A 42 mm stepper motor turns a ball screw directly, and its front cap takes the screw's thrust. The cap closes the stator, holds the front bearing and mounts the motor. Positions are from the stator's front face, z forward on the axis.

- Stator: 42 mm square, ground bore 26 H7. The rotor's toothed core ends inside this bore, at z = -1.5.
- Bearing: 22 mm outside, from z = -0.5 to 5.5. It pushes the cap forward with up to 375 N. Its inner ring, 13.8 mm across, turns.
- The rotor has 0.08 mm of air a side, so the bearing's seat must lie within a 0.02 mm zone of whatever centres the cap in the stator's bore.
- Coil insulator: an octagon 38 mm across flats, 4.5 high, open inside 28 mm.
- Mounting plate: face at z = 8, with a recess 22 mm across and 2.5 deep.
- M3 screws on a 31 mm square: four from behind and four from the front, each entering 3.5 mm.
- Runs at up to about 100 °C.
- 3,000 a year.

The shape is a shallow shell round a hub, which die casting in A380 gives nearly finished. The outer sides lean 1.5° and the hollow 3°, so that the casting leaves its die. The hollow is 38.8 mm across flats and 5.5 deep, which leaves 1 mm over the insulator and a front wall of 2.5.

The fits and the threads are machined. A spigot 25.98 mm across and 0.8 high enters the stator's bore, and the 22 mm bearing seat is cut in the same set-up, because their common axis guards the 0.08 mm air gap. The spigot's wall is 2 mm.

The bearing pushes on a shoulder between its seat and a 17 mm hole, which clears the turning inner ring. With the pilot in front of it, 2 mm high and 21.96 across, the shoulder is 4.5 mm thick.

Each corner has one M3 thread through its 8 mm. Screws from both ends share it, with 1 mm between their tips.

The model, in CadQuery:

```python
"""Front cap."""

import math

import cadquery as cq

WIDTH = 42
EDGE = 0.3
LEAD_IN = 0.4
M3 = 3
NEMA_HOLES, PILOT_D, PILOT_H = 31, 22, 2
PILOT_PLAY = 0.04
MOTOR_BEARING = (10, 13.8, 18.4, 22, 6)  # 7900, angular contact, face to face; each bears 1.4 kN along the axis
SEAT_IN = 0.5  # the motor's bearings reach so far into the stator's bore
FRONT_L = 8
CAP_CORNER, CAP_R, CAP_EDGE = 4, 1, 0.5
OUTER_DRAFT = 1.5  # the caps' sides lean so that they leave the die
INNER_DRAFT, CAST_R = 3, 0.8
SPIGOT_H, SPIGOT_PLAY = 0.8, 0.02  # the hub centres the cap on the poles
ROOM_AF = 38.8
ROOM_R = 1.5
FRONT_ROOM = 5.5
HUB_D, FRONT_HOLE = 26.8, 17
POLES = 8
STATOR_BORE = 26
POLE_STEP = 360 / POLES
SEAT_D = MOTOR_BEARING[3]
SEAT_L = MOTOR_BEARING[4]
FRONT_SEAT = SEAT_L - SEAT_IN


def seat(diameter, depth, lead_in=LEAD_IN):
    """A bore with a chamfer at its mouth."""
    r = diameter / 2
    return (
        cq.Workplane("XZ")
        .polyline([(0, 0), (r + lead_in, 0), (r, lead_in), (r, depth), (0, depth)])
        .close()
        .revolve(360, (0, 0), (0, 1))
    )


def cap_skin(length):
    outline = (
        cq.Sketch()
        .rect(WIDTH, WIDTH)
        .vertices()
        .chamfer(CAP_CORNER)
        .reset()
        .vertices()
        .fillet(CAP_R)
        .reset()
    )
    return (
        cq.Workplane("XY")
        .placeSketch(outline)
        .extrude(length, taper=OUTER_DRAFT)
        .faces(">Z")
        .edges()
        .chamfer(CAP_EDGE)
    )


def cap_hub(depth):
    """Holds the bearing."""
    height = SPIGOT_H + depth
    foot = HUB_D / 2 + height * math.tan(math.radians(INNER_DRAFT))
    return cq.Workplane(obj=cq.Solid.makeCone(HUB_D / 2, foot, height, pnt=cq.Vector(0, 0, -SPIGOT_H)))


def cap_room(depth):
    """The hollow for the coil heads, round the hub."""
    corner = ROOM_AF / 2 / math.cos(math.pi / POLES)
    plan = cq.Sketch().regularPolygon(corner, POLES, POLE_STEP / 2).vertices().fillet(ROOM_R).reset()
    return (
        cq.Workplane("XY")
        .placeSketch(plan)
        .extrude(depth, taper=INNER_DRAFT)
        .cut(cap_hub(depth))
        .faces(">Z")
        .edges()
        .fillet(CAST_R)
    )


pilot = (  # NEMA 17 pilot
    cq.Workplane("XY", origin=(0, 0, FRONT_L))
    .circle((PILOT_D - PILOT_PLAY) / 2)
    .extrude(PILOT_H)
    .faces(">Z")
    .edges()
    .chamfer(LEAD_IN)
)

spigot = (
    cq.Workplane("XY")
    .circle((STATOR_BORE - SPIGOT_PLAY) / 2)
    .extrude(-SPIGOT_H)
    .faces("<Z")
    .edges()
    .chamfer(EDGE)
)

cap = (
    cap_skin(FRONT_L)
    .union(pilot)
    .union(spigot)
    .cut(cap_room(FRONT_ROOM))
    .cut(seat(SEAT_D, SPIGOT_H + FRONT_SEAT).translate((0, 0, -SPIGOT_H)))  # H7 for a 7900 bearing
    .faces(">Z")
    .workplane(origin=(0, 0, 0))
    .hole(FRONT_HOLE)
    .faces(">Z")
    .workplane(origin=(0, 0, 0))
    .rarray(NEMA_HOLES, NEMA_HOLES, 2, 2)  # tie screws from behind, mounting screws from the front
    .hole(M3)
)

result = cap
```
